Behind the roller brush of a floor-washing robot is a small debris bin, and this part closes it above and behind. Heights are above the floor, distances back from the roller's axis. The bin's steel side plates stand 406 mm apart and begin at 90 mm. Its floor is a hinged door, lowest at 154 mm back and 43 mm high, with its rear edge 196 mm back and 106 mm high. The door's ribs hang 197 mm back, and their hubs come down to 191 mm. An M18 level sensor, with a range of 20 to 150 mm and a nose that stands 8 mm through its wall, must look down on the heap. The roller throws wet grit and objects up to 50 mm at about 6 m/s. Sixty are built a year.

Wet grit at 6 m/s would soon strip paint, so the roof is 2 mm stainless 304. One bend makes both the roof and the rear wall and leaves no seam at the corner where the debris lands.

The sheet is 406 mm wide and is welded between the side plates. The roof lies 176 mm high, which leaves 14 mm under the rib hubs. It runs back to 191 mm and turns down there, so the ribs pass about 5 mm behind it. The rear wall ends 110 mm high, just above the door's rear edge, and leaves the door free to open.

An 18.5 mm hole on the centre line, 160 mm back, takes the sensor almost over the lowest part of the floor. From the sensor's nose to the empty floor is about 113 mm, inside its range. Hole and outline are laser-cut before bending.

CAD program (CadQuery, mm):

```python
"""Bin roof."""

import cadquery as cq

LINK_T = 5
SHEET = 2
BRUSH_LINK_Y = 208
BIN_LINE = ((90, 176), (191, 176), (191, 110))
BIN_SENSOR_AT = (160, 0, BIN_LINE[0][1] - SHEET / 2)  # it looks down from the roof and switches at 67, when the bin is four fifths full
DROP_D = 18

BIN_Y = BRUSH_LINK_Y - LINK_T / 2 - 0.5 - SHEET


def make_bin_roof():
    (start, _), (wall, top), (_, bottom) = BIN_LINE
    t, r = SHEET, SHEET
    inner_x, outer_x = wall - t / 2, wall + t / 2
    inner_z, outer_z = top - t / 2, top + t / 2
    roof = (
        cq.Workplane("XZ")
        .moveTo(start, inner_z)
        .lineTo(inner_x - r, inner_z)
        .tangentArcPoint((r, -r))
        .lineTo(inner_x, bottom)
        .lineTo(outer_x, bottom)
        .lineTo(outer_x, inner_z - r)
        .tangentArcPoint((-(r + t), r + t))
        .lineTo(start, outer_z)
        .close()
        .extrude(BIN_Y, both=True)
    )
    hole = cq.Workplane("XY", origin=BIN_SENSOR_AT).circle((DROP_D + 0.5) / 2).extrude(SHEET)
    return roof.cut(hole)


result = make_bin_roof()
```
